- Closes the front opening of a robotic mower's body and holds the small window that its camera looks through.
- Datum: ground under the rear axle; y negative toward the nose, z up, mm.
- Opening, at y -300: z 92 to 176; 86 wide at the bottom, 93 at most, 52 at the top. From there its edge widens by 1° toward the front. The nose is curved in plan, and its front runs from y -324 at the bottom to about -310 at the top.
- Window: 16 x 6 with rounded corners, centred at z 167, glued in.
- Two screw bosses in the body end at z 152, at x ±14, y -269. The camera's bracket stands above them and shares their screws.
- A sill in the body, 20 wide, stands behind the lower edge at y -315, z 88.5 to 96.
- Obstacles that overhang the body's lower edge hit this part. Sun and rain; 40,000 a year.

The only screw bosses lie almost 50 mm behind the front. So the panel has a shelf, 42 mm wide and 2.5 mm thick, that runs back from its rear face at z 152 and lies on both bosses. The camera's bracket stands on the same shelf, which ties camera and window together with two screws.

The face follows the nose's curve, set back 1 mm. Inside a thin rim it is dished, 4.5 mm deep in the upper field, where the window sits, so a flat obstacle that overhangs the body's lower edge meets the rim, the lower field or the upper field's floor below the window before the window itself. A twig at the window's height can still strike it, for the rim curves back at the sides. The wall is 2.2 mm there and 4 mm in the lower field, which takes the knocks with the sill behind it.

It is moulded in ASA for the sun and drawn forward. The edge therefore narrows by 1° toward the front, and its gap to the opening grows from 0.2 mm at the back to about 1 mm at the foot of the face. Two slides form the shelf.

CAD program (build123d, mm):

```python
"""Nose panel."""

import math
from build123d import *

def slope(degrees):
    return math.tan(math.radians(degrees))


def pairs(*spots):
    """Each place and its mirror image in x."""
    return [(side * x, *rest) for x, *rest in spots for side in (1, -1)]


def whole(half):
    """A symmetric outline from its half at +x."""
    return [*half, *((-x, *rest) for x, *rest in reversed(half) if x)]


def rect(x0, x1, y0, y1, r=0):
    return [(x0, y0, r), (x1, y0, r), (x1, y1, r), (x0, y1, r)]


CUT = Mode.SUBTRACT
WALL = 2.5  # thickness of the shelf
COVE = WALL / 2
NOSE = [(43, 92, 10), (48, 122, 70), (40, 152, 90), (26, 176, 9)]  # half of the nose recess, in x and z
NOSE_SCREWS, SHELF_Z = pairs((14, -269)), 152
NOSE_FORM = [(84, -324, 150), (122, -321, 130), (150, -317.5, 95), (180, -309, 60)]  # height, front and radius of the nose
NOSE_STEP_Z = 118
EYE = rect(-8, 8, 164, 170, 2.9)
SMALL = (2.3, 6.2, 3.4)
PILOT, BOSS, CLEAR = range(3)


def sketch(corners, grow=0, on=Plane.XY):
    """A face from corners (x, y) or (x, y, radius), with its edges moved outward by grow."""
    points = [Vector(c[0], c[1]) for c in corners]
    hand = math.copysign(1, sum(a.cross(b).Z for a, b in zip(points, points[1:] + points[:1])))
    bends = []
    for k, corner in enumerate(corners):
        into, out = (points[k] - points[k - 1]).normalized(), (points[(k + 1) % len(points)] - points[k]).normalized()
        turn = math.atan2(into.cross(out).Z, into.dot(out))
        tip = points[k] + (into + out).cross(Vector(0, 0, hand)) * (grow / (1 + into.dot(out)))
        r = max(corner[2] + grow * math.copysign(1, turn * hand), 0.2) if len(corner) > 2 and corner[2] else 0
        run = r * abs(math.tan(turn / 2))
        bends.append((tip - into * run, tip + (out - into).normalized() * (r / math.cos(turn / 2) - r) if r else None, tip + out * run))
    edges = []
    for (start, middle, end), (following, *_) in zip(bends, bends[1:] + bends[:1]):
        if middle is not None:
            edges.append(Edge.make_three_point_arc(start, middle, end))
        if (following - end).length > 1e-6:
            edges.append(Edge.make_line(end, following))
    return on * Face(Wire(edges))


def stack(corners, levels, on=Plane.XY):
    """A solid through one outline at several (height, grow)."""
    return Solid.make_loft([sketch(corners, grow, on.offset(z)).outer_wire() for z, grow in levels], ruled=True)


def pad(corners, z0, z1, draft=1.0, grow=0, on=Plane.XY):
    """An extrusion that narrows by its draft from z0 to z1."""
    if not draft:
        return Solid.extrude(sketch(corners, grow, on.offset(z0)), on.z_dir * (z1 - z0))
    return stack(corners, [(z0, grow), (z1, grow - abs(z1 - z0) * slope(draft))], on)


def peg(at, d, z0, z1, draft=1.0, on=Plane.XY):
    """A round boss or hole that narrows by its draft from z0 to z1."""
    base = Plane(on.from_local_coords((at[0], at[1], z0)), x_dir=on.x_dir, z_dir=on.z_dir * math.copysign(1, z1 - z0))
    if not draft:
        return Solid.make_cylinder(d / 2, abs(z1 - z0), base)
    return Solid.make_cone(d / 2, d / 2 - abs(z1 - z0) * slope(draft), abs(z1 - z0), base)


SIDE = Plane.YZ  # sketches in y and z, extruded along x
FRONT = Plane.XZ  # sketches in x and z, extruded along -y


def nose_form(back):
    """All that lies behind the nose's face, when this is set back."""
    return Solid.make_loft([Wire.make_circle(r, Plane((0, y + r + back, z), x_dir=(0, 1, 0), z_dir=(0, 0, 1))) for z, y, r in NOSE_FORM])


frame = lambda grow, draft: pad(whole(NOSE), 300, 330, draft, grow, FRONT)
step = lambda z, y: pad([(-330, 80), (y + 16, 80), (y + 16, z + 16), (y - 10, z - 10), (-330, z - 10)], -60, 60, 0, on=SIDE)
with BuildPart() as dish:
    add(frame(-2.5, -3))
    add(nose_form(5.5), mode=CUT)
    add(nose_form(3.7) & step(NOSE_STEP_Z, -316), mode=CUT)
with BuildPart() as p:
    add(frame(-0.2, 1))
    add(nose_form(1), mode=Mode.INTERSECT)
    add([dish.part, nose_form(7.7)], mode=CUT)
    # The shelf that holds it
    end, top = NOSE_SCREWS[0][1] + 5, SHELF_Z + WALL
    add(pad([(-315, SHELF_Z), (end, SHELF_Z), (end, top), (-298, top), (-315, top + 0.6)], -21, 21, 0, on=SIDE) & nose_form(6.5))
    fillet(p.edges(Select.NEW).sort_by(SortBy.LENGTH)[-2:], COVE)
    add([peg(at, SMALL[CLEAR], SHELF_Z, SHELF_Z + WALL, 0) for at in NOSE_SCREWS] + [pad(EYE, 300, 330, 0, 0.05, FRONT)], mode=CUT)
    add(pad(rect(-1.6, 1.6, EYE[0][1] - 0.7, EYE[0][1] + 1), 300, 307.5, 0, on=FRONT), mode=CUT)  # room for the window's gate vestige

result = p.part
```
